Design the running surface of a Mecanum wheel's roller. Each robot has 32, so 1,280 are needed a year.

- The roller's axis lies 79.1 mm from the wheel's axis and at 45° to it. Together the rollers must roll on a circle of 101.6 mm radius without a bump.
- The next roller takes over 50.5 mm from the roller's middle.
- The steel core is 111 mm long and 23 mm across. A crown over its middle 80 mm rises to 29.5 mm, with six grooves, 3 mm wide and 0.8 deep, at 10, 20 and 30 mm to either side of the middle. It comes primed for bonding.
- Thrust rings run at the core's end faces and must stay free.
- Load: up to 2.5 kN on one roller, on dry concrete.
- It must not creep along the core or mark floors.

The wheel's circle fixes the outside: 45 mm across in the middle, falling along an arc to 27.6 mm at the ends. I make the tread 110 mm long. It runs 4.5 mm past the hand-over, so the next roller already shares the load when the middle of the contact comes to the edge, and stops 0.5 mm short of each end face, clear of the thrust rings. The contact's outer part does reach the edge at the hand-over: there the arc has left the floor by only about 0.1 mm, and the laden tread gives more than that. The middle then comes to the edge still under load: the wheel stands only 0.2 mm higher on the next roller, whose tread gives more than that too.

Thermoplastic polyurethane bears the load, wears well on concrete and can be injected straight onto the core. At 1,280 a year that pays for a mould. The core lies in the mould as an insert, and the parting plane contains its axis. The gate feeds the middle, where the wall is thick, 7.75 mm; at the ends it is 2.3 mm. Gate mark and parting line are buffed off.

The material fills the six grooves and so locks against creep, in addition to the bond. Contact pressure under full load, the bond at the tread's ends and floor marking are to be tested.

The part in OpenSCAD (millimetres):

```openscad
// Roller tread.

$fn = 96;

ROLLER_D = 45;
ROLLER_L = 111;
TREAD_L = 110;
TREAD_END_D = 27.6;  // the barrel's outline follows the wheel's circle
CORE_D = 29.5;
CORE_END_D = 23;
CROWN_L = 80;
GROOVE = [3, 0.8];
GROOVES_AT = [-30, -20, -10, 10, 20, 30];  // key the tread to its core

CROWN = (CORE_D - CORE_END_D) / 2;
CROWN_R = (pow(CROWN_L, 2) / 4 + pow(CROWN, 2)) / (2 * CROWN);

// floor's diameter
function groove_d(s) = round((CORE_D - s * s / CROWN_R - 2 * GROOVE[1]) * 10) / 10;

// Half outline, (r, z), with an arc from end to end.
module barrel(end_d, mid_d, length, steps = 64) {
    rise = (mid_d - end_d) / 2;
    arc_r = (length * length / 4 + rise * rise) / (2 * rise);
    half_angle = asin(length / 2 / arc_r);
    polygon([
        [0, -length / 2],
        for (i = [0 : steps])
            let (a = half_angle * (2 * i / steps - 1))
            [mid_d / 2 - arc_r + arc_r * cos(a), arc_r * sin(a)],
        [0, length / 2]
    ]);
}

// Half outline of the core that the tread sits on.
module roller_core() {
    difference() {
        union() {
            translate([0, -ROLLER_L / 2])
                square([CORE_END_D / 2, ROLLER_L]);
            barrel(CORE_END_D, CORE_D, CROWN_L);
        }
        for (s = GROOVES_AT)
            translate([groove_d(s) / 2, s - GROOVE[0] / 2])
                square([CORE_D / 2, GROOVE[0]]);
    }
}

rotate_extrude()
    difference() {
        barrel(TREAD_END_D, ROLLER_D, TREAD_L);
        // reaches past the axis, so that the bore is open
        union() {
            roller_core();
            translate([-1, -ROLLER_L / 2])
                square([2, ROLLER_L]);
        }
    }
```
